This is the body of a battery-free 125 kHz access card with the ISO ID-1 outline, 85.6 x 54 mm, at most 2 mm thick; the datum is the middle of the top edge on the back, with x across and y down. It houses a coil of 65 x 40 mm with a 2 mm band, 0.5 mm thick and 9 mm corners, centred at y 46.8, and a chip board of 4.6 x 6.4 mm, up to 0.7 mm high with its parts, centred at x 14, y 7.8 and wired to the coil. A sheet of 83.9 x 52.3 x 0.1 mm closes the back flush, with an opening of 14.9 x 3.7 mm centred at y 5.8, through which a strap 13.2 mm wide and 3.0 mm thick over its stud must pass and may tug with 30 N; 500,000 are made yearly.

Everything goes in from the back, so one ABS moulding without slides will do. It is 1.8 mm thick. Channel and pocket are 0.8 mm deep, which leaves 1 mm of plastic in front and 0.7 mm of height under the sheet.

The channel is 3 mm wide, giving the coil 0.5 mm on each side, and a short passage takes its leads to the board's pocket. The sheet lies in a 0.1 mm recess inside a 0.6 mm rim.

The strap's slot is 14.4 x 3.2 mm with 1.2 mm corners, and the bar above it is 4.2 mm high. Taken as a simple beam under the strap's spread load, the bar sees 30 x 14.4/8 = 54 N mm. With a section modulus of 4.1 mm³ at its bevelled outer edge, that is 13 MPa, about a third of what ABS bears. The front edge has a bevel, 2.2 mm wide and 0.6 mm deep.

The part in OpenSCAD (millimetres):

```openscad
// Card shell. The origin is in the middle of the strap's slot, on the back, 5.8 mm below the brief's datum; y runs up and z to the front.

$fn = 96;

CARD_W = 54;
CARD_L = 85.6;
CARD_CORNER = 3.2;
BEVEL_W = 2.2;
SLOT_W = 14.4;
SLOT_H = 3.2;
SLOT_R = 1.2;
SLOT_AT = 5.8;
CARD_Y = SLOT_AT - CARD_L / 2;
CARD_T = 1.8;
BEVEL_H = 0.6;
CARD_RIM = 0.6;
SHEET_T = 0.1;
POCKET_Z = 0.8;
COIL_W = 40;
COIL_L = 65;
COIL_CORNER = 9;
COIL_BAND = 2;
COIL_Y = -41;
BOARD_W = 4.6;
BOARD_L = 6.4;
BOARD_R = 0.5;
BOARD_AT = [14, -2];
PAD_X = 1.1;

lead_l = BOARD_AT[1] - COIL_Y - COIL_L / 2 + 1.5;
eps = 0.01;

module rounded(width, length, radius) {
    offset(r = radius)
        square([width - 2 * radius, length - 2 * radius], center = true);
}

module shell() {
    translate([0, CARD_Y, 0])
        hull()
            for (x = [-1, 1], y = [-1, 1])
                translate([x * (CARD_W / 2 - CARD_CORNER), y * (CARD_L / 2 - CARD_CORNER), 0]) {
                    cylinder(r = CARD_CORNER, h = CARD_T - BEVEL_H);
                    translate([0, 0, CARD_T - BEVEL_H])
                        cylinder(r1 = CARD_CORNER, r2 = CARD_CORNER - BEVEL_W, h = BEVEL_H);
                }
}

module slot() {
    translate([0, 0, -eps])
        linear_extrude(CARD_T + 2 * eps)
            rounded(SLOT_W, SLOT_H, SLOT_R);
}

// recess for the cover sheet
module sheet() {
    translate([0, CARD_Y, -eps])
        linear_extrude(SHEET_T + eps)
            rounded(CARD_W - 2 * CARD_RIM, CARD_L - 2 * CARD_RIM, CARD_CORNER - CARD_RIM);
}

// coil channel, board pocket, and the way for the leads between them
module coil() {
    translate([0, COIL_Y])
        difference() {
            rounded(COIL_W + 1, COIL_L + 1, COIL_CORNER + 0.5);
            rounded(COIL_W - 2 * COIL_BAND - 1, COIL_L - 2 * COIL_BAND - 1, COIL_CORNER - COIL_BAND - 0.5);
        }
}

module leads() {
    translate([BOARD_AT[0], BOARD_AT[1] - lead_l / 2])
        square([2 * PAD_X + 1, lead_l], center = true);
}

module board() {
    translate(BOARD_AT)
        rounded(BOARD_W + 0.4, BOARD_L + 0.4, BOARD_R);
}

module pocket() {
    translate([0, 0, -eps])
        linear_extrude(POCKET_Z + eps)
            union() {
                coil();
                leads();
                board();
            }
}

difference() {
    shell();
    slot();
    sheet();
    pocket();
}
```
